Hold an 8 mm cylindrical switch upright against the side of a gripper body. The user pushes the switch up to a stop, then secures it with a hex key from the side.

The body gives you a vertical face, with an overhang above it at right angles. The switch's axis is 6 mm from the face and continues into an 8.2 mm hole in the overhang. There is one M3 thread in the face, 7.5 mm below the overhang and 7.5 mm to one side of the axis, 5.5 mm deep. Your part must not turn when the switch's cable is pulled, and changing the switch must not loosen it from the body. Expect vibration, dust and some coolant.

Changing the switch must not release the mounting, so the two jobs get separate screws. The block is 12 x 24 x 15, with an 8 mm bore through its middle.

One side stays solid; an M3 screw through it holds the block to the body. The other side has a 1 mm slit running into the bore. A second M3 screw pinches it: a clearance hole in the outer half, thread in the inner half. Both heads sit in 6 mm counterbores on the outer face, where the key reaches them.

A single fixing screw could let the block turn, but its flat top lies against the overhang. The screws are at half height, 7.5 down, to match the body's thread.

I mill it from 7075-T6, springy enough for the 2 mm walls beside the bore to close and open again, and anodise it against coolant.

The part in CadQuery (millimetres):

```python
"""Switch clamp. Its origin lies on the switch's axis at half height; the body's face is at x = -6 and the overhang at z = 7.5."""

import cadquery as cq

CLAMP_T, CLAMP_W, CLAMP_H, CLAMP_EDGE, CLAMP_SLIT = 12, 24, 15, 1, 1
CLAMP_SCREW_Y = 7.5
CLAMP_BORE = 6
CLAMP_BORE_DEEP = 4.5
PINCH_BORE_DEEP = 3.2
SENSOR_D = 8
M3_HOLE = 3.4
M3_THREAD = 3

slit = cq.Workplane("XY").box(CLAMP_SLIT, CLAMP_W / 2, CLAMP_H).translate((0, -CLAMP_W / 4, 0))

clamp = (
    cq.Workplane("XY")
    .box(CLAMP_T, CLAMP_W, CLAMP_H)
    .edges("|X")
    .chamfer(CLAMP_EDGE)
    .faces(">Z")
    .workplane(origin=(0, 0, 0))
    .hole(SENSOR_D)
    .cut(slit)
)

# mounting screw and pinch screw, both from the +x face
clamp = (
    clamp.copyWorkplane(cq.Workplane("YZ", origin=(CLAMP_T / 2, 0, 0)))
    .pushPoints([(CLAMP_SCREW_Y, 0)])
    .cboreHole(M3_HOLE, CLAMP_BORE, CLAMP_BORE_DEEP, CLAMP_T)
    .pushPoints([(-CLAMP_SCREW_Y, 0)])
    .cboreHole(M3_HOLE, CLAMP_BORE, PINCH_BORE_DEEP, CLAMP_T / 2)
    .pushPoints([(-CLAMP_SCREW_Y, 0)])
    .hole(M3_THREAD, CLAMP_T)
)

result = clamp
```
